Six posts join the base plate of a transport robot's welded frame to the members above it, 157.3 mm higher, which are 25 mm wide. A post carries up to 600 N downwards, and the front two also take a 600 N push from a bumper stay about 29 mm above the base plate. The same two hold the back wall of a sensor floor, 1.5 mm sheet with an M4 screw 106.2 mm above the base plate, on their forward faces; the frame is powder-coated, and 1,200 posts are needed a year.

A square tube matches the members' 25 mm width and gives flat faces to weld against, so each post is one saw cut at either end of a 25 x 25 x 2.5 mm S235 tube, 157.3 mm long.

The loads are small for it. The push, with both ends held, makes about 11.5 N m, or 8 MPa; the downward load adds about 3 MPa. The 2.5 mm wall is there for welding more than for strength.

One wall gets a 6 mm hole, 106.2 mm up. In the front pair it takes an M4 blind rivet nut, since nobody can hold a nut inside a closed tube. In all six it lets hot gas out while the ends are welded shut. Drilling the same hole everywhere keeps six posts to one part, so none can be put in the wrong place. One can still be welded in upside down or turned. In the front pair the hole would then miss the sensor floor's screw, by 55 mm if the post is upside down, so there it must face forward, with the end nearer the hole at the top.

The part in CadQuery (millimetres):

```python
"""Upright. The hole vents the tube for welding; in the front pair it takes a rivet nut for the sensor floor."""

import cadquery as cq

T_PANEL = 1.9
T_TOP = 3.04
T_BASE = 4.76
RIVET_NUT = (6, 1, 9, 10, 4.5)  # blind rivet nut M4: hole, head height and diameter, body length, thread length
SHELL_TOP = 220
LEDGE_Z = SHELL_TOP - T_PANEL
BASE_Z = 28
BASE_TOP = BASE_Z + T_BASE
TUBE, TUBE_WALL, TUBE_R = 25, 2.5, 4
FRAME_TOP = LEDGE_Z - T_TOP
FRAME_LOW = FRAME_TOP - TUBE
WALL_SCREW_Z = 139


def box_tube(width, height, wall, radius, length):
    """A sawn length of hollow section, along z."""
    outer = cq.Workplane("XY").rect(width, height).extrude(length).edges("|Z").fillet(radius)
    inner = (
        cq.Workplane("XY")
        .rect(width - 2 * wall, height - 2 * wall)
        .extrude(length)
        .edges("|Z")
        .fillet(radius - wall)
    )
    return outer.cut(inner)


vent = (
    cq.Workplane("XZ", origin=(0, TUBE / 2, WALL_SCREW_Z - BASE_TOP))
    .circle(RIVET_NUT[0] / 2)
    .extrude(TUBE_WALL)
)
upright = box_tube(TUBE, TUBE, TUBE_WALL, TUBE_R, FRAME_LOW - BASE_TOP).cut(vent)

result = upright
```
